The robot's tool turns inside a ring that feeds it air and signals. We need a bracket that stops this ring from turning with the tool and holds the last clamp of the hose.

All its seats lie in one plane, 80 mm from the tool's axis. In that plane, u runs toward the tool from the wrist's bend axis, and v sideways from the tool's axis. The wrist offers M6 threads at u 142 and 160, v 61. The ring has M6 threads at u 250 and 268, v 68. The clamp has an M10 stud with a nut, at u 194, v 140. The ring's round body bulges through the plane from u 239 on, up to v 51.

Take the hose's pull as 200 N, square to the plane. Oil mist; 600 a year.

With every seat in one plane, the bracket can be a flat plate: laser-cut mild steel, no bends, painted against the oil mist.

Its outline joins the three places directly. A strip from v 56 to v 80 runs down to the ring, 5 mm clear of the bulging body and with nearly 9 mm of metal on each side of the screws. An arm reaches out to the clamp and narrows from 92 mm at its root to 32 mm at its tip, as the bending moment falls.

I make it 5 mm thick. The hose pulls 60 mm out from the arm's root, so 200 N × 60 mm / (92 × 5² / 6) = 31 MPa. That is low, and the plate stays stiff enough to keep the ring steady.

CAD program (CadQuery, mm):

```python
"""Hose stay. In the plate x is -u and y is -v, and z runs from the seats' plane away from the tool's axis.

The screws' and the clamp's places are given in the wrist's frame, where y is v and z is -u.
"""

import cadquery as cq

CLEARANCE = {6: 6.6, 10: 11}
STAY_T = 5  # the plate's thickness
STAY_PAD = (61, -151)  # places are (y, z)
STAY_SCREWS = [(STAY_PAD[0], STAY_PAD[1] + x) for x in (-9, 9)]
RING_SCREWS = [(68, z) for z in (-250, -268)]
STAY_CLAMP = (140, -194)
HOSE_STAY = [(-131, -48), (-131, -78), (-178, -158), (-210, -158), (-224, -80), (-278, -80), (-278, -56), (-200, -56), (-172, -48)]

result = (
    cq.Workplane("XY")
    .polyline(HOSE_STAY)
    .close()
    .pushPoints([(z, -y) for y, z in STAY_SCREWS + RING_SCREWS])
    .circle(CLEARANCE[6] / 2)
    .pushPoints([(STAY_CLAMP[1], -STAY_CLAMP[0])])
    .circle(CLEARANCE[10] / 2)
    .extrude(STAY_T)
)
```
